- Quantity: 60,000 a year, two per card.
- Job: support and locate the free end of an SSD module above a circuit board. A technician moves the part between holes, with hand tools, to suit the module's length.
- Datum: the board's front face, on the hole's axis.
- Board: 1.57 mm thick, hole 4.1 mm. Bare ring 6.5 mm across in front and 9 mm behind. Nothing may reach more than 2.67 mm behind the board.
- Module: 0.8 mm thick, underside at 1.48 mm. Its end has a half-round notch, 3.5 mm in diameter, centred on the axis; the module may be 0.15 mm too long.
- An M2 x 3 screw with a 4.8 mm head holds the module down. It is turned with up to 0.2 N·m, and undoing it must not loosen the part.
- Indoor server air, up to 40 °C.

The part has to come off the board, yet stay put when the small screw is undone. So it gets an M4 stud through the hole and a thin nut behind, tightened to about 0.8 N·m, four times the screw's torque. The stud is 4 mm long: 1.57 of board, 2.2 of nut and 0.23 to spare.

In front is a hexagon, 5 mm across flats, for a spanner. Its top is the module's seat at 1.48 mm. A 2.9 mm collar stands in the notch with 0.3 mm all round, for long modules and play in the hole. It is 0.6 mm high, lower than the module, so the screw clamps the module.

Brass suits cold heading, rolling the M4 and tapping the M2; nickel finishes it. The thread stops 0.7 mm short of the shoulder.

The weak section is the M4 root around the M2 bore, about 4.6 mm². The nut's pull of some 1,000 N gives 217 MPa there, so the brass must stay work-hardened. To be tested.

The part in CadQuery (millimetres):

```python
"""Standoff."""

import math

import cadquery as cq

SEAT_H = 1.48
STANDOFF_D, STANDOFF_AF, STANDOFF_R, COLLAR_D, COLLAR_H = 5.5, 5, 0.2, 2.9, 0.6
STUD_D, STUD_PITCH, STUD_L, STUD_BLANK_D, STUD_POINT = 4, 0.7, 4, 3.55, 0.2
STANDOFF_TAP_L, STANDOFF_COUNTERSINK_D = 4, 2.2
SSD_SCREW_D = 2
SSD_SCREW_PITCH = 0.4

hexagon = cq.Workplane("XY").polygon(6, STANDOFF_AF / math.cos(math.pi / 6)).extrude(SEAT_H)
body = (
    cq.Workplane("XY")
    .circle(STANDOFF_D / 2)
    .extrude(SEAT_H)
    .edges("%CIRCLE")
    .fillet(STANDOFF_R)
    .intersect(hexagon)
)

collar = (
    cq.Workplane("XY", origin=(0, 0, SEAT_H))
    .circle(COLLAR_D / 2)
    .extrude(COLLAR_H)
    .faces(">Z")
    .edges()
    .fillet(STANDOFF_R)
)

# rolled M4 thread
stud = (
    cq.Workplane("XY", origin=(0, 0, -STUD_L))
    .circle(STUD_D / 2)
    .extrude(STUD_L - STUD_PITCH)
    .faces("<Z")
    .edges()
    .chamfer(STUD_POINT + (STUD_D - STUD_BLANK_D) / 2)
    .faces(">Z")
    .workplane()
    .circle(STUD_BLANK_D / 2)
    .extrude(STUD_PITCH)
)

standoff = (
    body.union(collar)
    .union(stud)
    .faces(">Z")
    .workplane(origin=(0, 0, 0))
    .cskHole(SSD_SCREW_D, STANDOFF_COUNTERSINK_D, 90, STANDOFF_TAP_L)
    .faces(">Z")
    .workplane(origin=(0, 0, 0))
    .hole(SSD_SCREW_D - SSD_SCREW_PITCH)
)

result = standoff
```
